The main beam of a powered two-axis pivot, ten a year. A camera frame hangs on its ends; the ropes lift it by two side arms at its middle.

Datum: beam centre; y along it, z = 0 where posts stand.

- Bearing posts, 38 mm wide and 14 mm thick, outer faces at y = ±206; M5 threads at x ±7, y ±199.
- Motor brackets from y = ±104 to ±122; M5 threads at x ±7, y ±113.
- Side arms bolt on at x = ±20, centred at y = 0, z = −15, with four M4 screws each at ±13.5 along y and ±7.5 in z. Leads enter at z = −20.
- It houses a 26 × 150 mm circuit board, screwed at y = ±54 and serviced from below. Three more leads come from above and a cable from the side.
- The frame's clamps rock at y = ±208.
- 150 N pulls down at each end.
- Rain.

The beam has to be stiff, carry aligned bearings and keep a board dry. A closed tube would hide the board, so I mill a channel from solid 6061, open below: 40 mm wide, 412 long and 30 high, with 6 mm walls. A lid screws into twelve M3 threads in the wall edges.

Posts and brackets stand in seats 2 mm deep across the back. One setting cuts all four, so the bearings line up in height, and the steps locate each foot along the beam. Sideways the 5.5 mm screw holes leave 0.25 mm each way, so before its screws are tightened each post is to be set 1 mm in from the same side of the beam, with a straightedge held on that side and a 1 mm feeler. The back is 7 mm thick, and 5 mm in the seats.

The highest stress is at the middle, where lead holes pierce the walls: 150 N × 0.199 m = 30 Nm over about 1,600 mm³ is 19 MPa.

Leads from above and the side cable enter through 9 mm holes for rubber seals. The board's two M3 threads go right through the back, so threadlocker has to seal their screws. Near each end the walls have holes for a block that ties them together and shuts the channel.

The model, in CadQuery:

```python
"""Long beam. A channel, open below, that houses the circuit board. Posts and motor brackets (risers) stand in seats across its back.

The origin is where the two pivot axes cross, 45 mm above the brief's datum: the posts stand at z = -45.
"""

import cadquery as cq

PITCH = {2: 0.4, 2.5: 0.45, 3: 0.5, 4: 0.7, 5: 0.8, 6: 1, 8: 1.25}
CLEAR = {2: 2.4, 2.5: 2.7, 3: 3.4, 4: 4.5, 5: 5.5, 6: 6.6, 8: 9}
BEAM_WIDTH = 40
BEAM_DEPTH = 30
BEAM_Y = 206
BEAM_TOP = -43
BEAM_SEAT = -45
BEAM_SCREW_Y = 186
BEAM_SCREW_Z = -57
CHANNEL = 28
CHANNEL_TOP = -50
BEAM_LID_SCREWS = (36, 104, 172)
TENON_SCREWS = (13.5, 7.5)
TENON_LEAD = -5
LEAD_BORE = 6.5
POST = 14
POST_Y = 206
FOOT_SCREW = 7
RISER = 18
RISER_Y = 122
LEAD_HOLES = (96, -96, 145)
LEAD_HOLE = 9
GROMMET_Y = -150
CARDAN_BOARD_SCREW = 54
BEAM_BOTTOM, BEAM_WALL, SIDE_BEAM_Z = BEAM_TOP - BEAM_DEPTH, (BEAM_WIDTH - CHANNEL) / 2, BEAM_SEAT - BEAM_DEPTH / 2


def corners(x, y, z=0):
    return [(i * x, z + j * y) for i in (-1, 1) for j in (-1, 1)]


def both(size):
    return (-size / 2, size / 2)


POST_FOOT_Y = POST_Y - POST / 2
RISER_FOOT_Y = RISER_Y - RISER / 2
BEAM_LID_TAPS = [p for y in BEAM_LID_SCREWS for p in corners((BEAM_WIDTH + CHANNEL) / 4, y)]

top = cq.Workplane("XY", origin=(0, 0, BEAM_TOP))
seat = cq.Workplane("XY", origin=(0, 0, BEAM_SEAT))
bottom = cq.Workplane("XY", origin=(0, 0, BEAM_BOTTOM))
right = cq.Workplane("YZ", origin=(BEAM_WIDTH / 2, 0, 0))
left = cq.Workplane("YZ", origin=(-BEAM_WIDTH / 2, 0, 0))

# Channel
part = (
    bottom.rect(BEAM_WIDTH, 2 * BEAM_Y).extrude(BEAM_DEPTH)
    .copyWorkplane(bottom)
    .rect(CHANNEL, 2 * BEAM_Y).cutBlind(CHANNEL_TOP - BEAM_BOTTOM)
    .edges("|Z").fillet(1)
)

# Seats for the risers and the posts
part = (
    part.copyWorkplane(seat)
    .pushPoints([(0, y) for y in both(2 * RISER_FOOT_Y)])
    .rect(BEAM_WIDTH, RISER + 0.2).cutBlind(BEAM_TOP - BEAM_SEAT)
    .copyWorkplane(seat)
    .pushPoints([(0, y) for y in both(2 * POST_FOOT_Y)])
    .rect(BEAM_WIDTH, POST).cutBlind(BEAM_TOP - BEAM_SEAT)
)

# Holes through the back: feet, leads, cardan board
part = (
    part.copyWorkplane(top)
    .pushPoints(corners(FOOT_SCREW, POST_FOOT_Y) + corners(FOOT_SCREW, RISER_FOOT_Y))
    .hole(CLEAR[5])
    .copyWorkplane(top)
    .pushPoints([(0, y) for y in LEAD_HOLES])
    .hole(LEAD_HOLE)
    .copyWorkplane(top)
    .pushPoints([(0, y) for y in both(2 * CARDAN_BOARD_SCREW)])
    .hole(3)
)

# Holes through both walls: side beams, their leads, beam blocks
part = (
    part.copyWorkplane(right)
    .pushPoints(corners(*TENON_SCREWS, SIDE_BEAM_Z))
    .hole(4)
    .copyWorkplane(right)
    .pushPoints([(0, SIDE_BEAM_Z + TENON_LEAD)])
    .hole(LEAD_BORE)
    .copyWorkplane(right)
    .pushPoints([(y, BEAM_SCREW_Z) for y in both(2 * BEAM_SCREW_Y)])
    .hole(CLEAR[4])
)

# Grommet, in the left wall only
part = (
    part.copyWorkplane(left)
    .pushPoints([(GROMMET_Y, SIDE_BEAM_Z)])
    .circle(LEAD_HOLE / 2).cutBlind(BEAM_WALL)
)

# Blind tapped holes for the lid, drilled three pitches deeper
part = (
    part.copyWorkplane(bottom)
    .pushPoints(BEAM_LID_TAPS)
    .circle(3 / 2).cutBlind(6)
    .copyWorkplane(bottom)
    .pushPoints(BEAM_LID_TAPS)
    .circle((3 - PITCH[3]) / 2).cutBlind(6 + 3 * PITCH[3])
)

result = part
```
